Four lifting plates stand out from the skid of an 11.1 t generator set, and this part joins the two rails between the front pair, whose eyes lie 300 mm outside the rails' inner faces. Those faces are 1,240 mm apart, and a cross member, a 100 × 200 × 8 mm hollow section on edge, is welded between them right in front of this part; above the rails' underside, it reaches from 105 to 305 mm, a drip tray's rim ends at 75 mm, the rails end at 395 mm, and the engine's sump, 580 mm wide and lowered in from above, comes down to 380 mm on the centre line. A 20 mm oil hose crosses over the right rail and passes through at 485 mm right of centre and 410 mm up; each eye must bear twice a quarter of the set's weight, and 40 are needed a year.

Each eye pulls with 2 × 11,100 × 9.81 / 4 = 54 kN, 300 mm outside the rail, and so tries to roll the rail with 16.3 kNm. The bulkhead and the cross member in front of it let the two sides hold each other. The bulkhead is an upright plate of 8 mm S235 between the rails, 385 mm high, laser-cut and welded in.

Its lower edge stays 10 mm above the drip tray. A notch 620 mm wide, open at the top, lets the engine be lowered in and leaves about 20 mm round the sump. Below the notch 275 mm of plate remain, the weakest section: 16.3 kNm / 101 cm³ = 162 MPa at twice the weight, if nothing beside it helps. But alone, so thin a plate would buckle sideways: at π / 1,240 mm × √(EI × GJ) = 7.8 kNm with its ends free to turn, and at about twice that with them held fast. The cross member in front of it bears the whole moment by itself, with 16.3 kNm / 215 cm³ = 76 MPa, so the set must not be lifted by a skid without it. The notch's corners have a radius of 40 mm to spread the stress in the plate.

The plate rises 75 mm above the rails, because the hose comes over the rail and needs its hole there. The hole is 70 mm, wide enough to lead the hose through at an angle.

The part in build123d (millimetres):

```python
"""Skid bulkhead. z counts from 435 mm below the rails' underside; y points left."""

from functools import cache
from build123d import *

SKID_HALF = 620
BULKHEAD_T, BULKHEAD_Z, BULKHEAD_EYE = 8, (520, 905), (-485, 845)
SUMP_HALF = 290
X = Vector(1, 0, 0)
UP = (Align.CENTER, Align.CENTER, Align.MIN)
CUT = Mode.SUBTRACT


def block(xs, ys, zs, mode=Mode.ADD):
    """A box between two bounds on each axis; one number is a size about zero."""
    spans = [s if isinstance(s, tuple) else (-s / 2, s / 2) for s in (xs, ys, zs)]
    with Locations(tuple(sum(s) / 2 for s in spans)):
        Box(*(abs(b - a) for a, b in spans), mode=mode)


def rods(points, way, d, length, mode=Mode.ADD):
    """A cylinder from each point along way."""
    with Locations(*(Plane(p, z_dir=way).location for p in points)):
        Cylinder(d / 2, length, align=UP, mode=mode)


def holes(points, way, d, depth):
    rods(points, way, d, depth, CUT)


def prism(outline, plane, amount, mode=Mode.ADD, both=False):
    """Extrudes a sketch, or a list of corners, along the plane's normal."""
    with BuildSketch(plane) as sketch:
        add(Face(Wire.make_polygon(outline)) if isinstance(outline, list) else outline)
    extrude(sketch.sketch, amount=amount, dir=plane.z_dir, both=both, mode=mode)


def rounded(w, h, r, at=(0, 0)):
    with BuildSketch() as sketch:
        with Locations(at):
            RectangleRounded(w, h, r)
    return sketch.sketch


@cache
def make_skid_bulkhead():
    with BuildPart() as part:
        block((0, BULKHEAD_T), 2 * SKID_HALF, BULKHEAD_Z)
        prism(rounded(2 * SUMP_HALF + 40, 220, 40, (0, BULKHEAD_Z[1])), Plane.YZ, BULKHEAD_T, CUT)
        holes([(0, *BULKHEAD_EYE)], X, 70, BULKHEAD_T)  # for the sump's hose
    return part.part


result = make_skid_bulkhead()
```
